- Pivot of the hand lever that locks a drone's folding arm.
- It passes through an aluminium lug 30 mm wide and two lever cheeks of 6 mm. The cheeks' outer faces are 42.6 mm apart. All bores are 8 mm.
- The lever swings by 60° each time the arm is locked or freed.
- At full thrust the lever pulls on the lug with about 9 kN, across the pin.
- There is almost no force along it, but it must not work loose in vibration.
- A farm mechanic must be able to take it out.
- Fertiliser, dust, daily washing.
- Needed: 480 a year.

With the bores fixed at 8 mm, strength has to come from the steel. I take 42CrMo4, turned from quenched and tempered bar with a yield strength of at least 900 MPa, and nickel-plated against corrosion. Soft-annealed bar has only about half that strength and must not be used.

The body is 7.97 mm, a close fit that still turns. Two sections share the 9 kN, which gives 90 MPa in shear. Bending is the harder case. Taken as a beam with the load spread evenly over the lug, the pin would see nearly 1,000 MPa, which is over its yield strength. In fact the load crowds toward the cheeks, which lowers that, but a pull test has to show by how much.

A head of 12 mm diameter and 3 mm height stops one end. At the other, a 6 mm groove takes a standard E-clip, which pliers can remove. The grip is 42.9 mm and leaves 0.3 mm of play, so the cheeks are not pinched. The groove lies outside them, clear of the load.

The part in FreeCAD (millimetres):

```python
"""Lock pin."""

import FreeCAD as App
import Part
from FreeCAD import Vector

E_CLIP = {6: (12, 0.7), 9: (18.5, 1.1)}  # DIN 6799 by groove: outside, thickness
LEAD_IN = 0.5
LOCK_PIN_D = 8
PIN_PLAY = 0.03
CHEEK_OUT = 21.3


def turned(profile):
    """Revolves (radius, z) points about z."""
    points = [Vector(r, 0, z) for r, z in profile]
    face = Part.Face(Part.makePolygon(points + points[:1]))
    return face.revolve(Vector(0, 0, 0), Vector(0, 0, 1), 360)


def pin_profile(d, grip, head, groove):
    """A headed pin for a DIN 6799 clip; z = 0 under the head."""
    r, slot = (d - PIN_PLAY) / 2, E_CLIP[groove][1] + 0.05
    end = -grip - slot - 2.5
    return [(0, end), (r - LEAD_IN, end), (r, end + LEAD_IN), (r, -grip - slot), (groove / 2, -grip - slot), (groove / 2, -grip), (r, -grip), (r, 0),
            (head / 2, 0), (head / 2, 2.5), (head / 2 - LEAD_IN, 3), (0, 3)]


LOCK_GRIP = 2 * CHEEK_OUT + 0.3
LOCK_PIN_PROFILE = pin_profile(LOCK_PIN_D, LOCK_GRIP, 12, 6)

result = turned(LOCK_PIN_PROFILE)
Part.show(result)
```
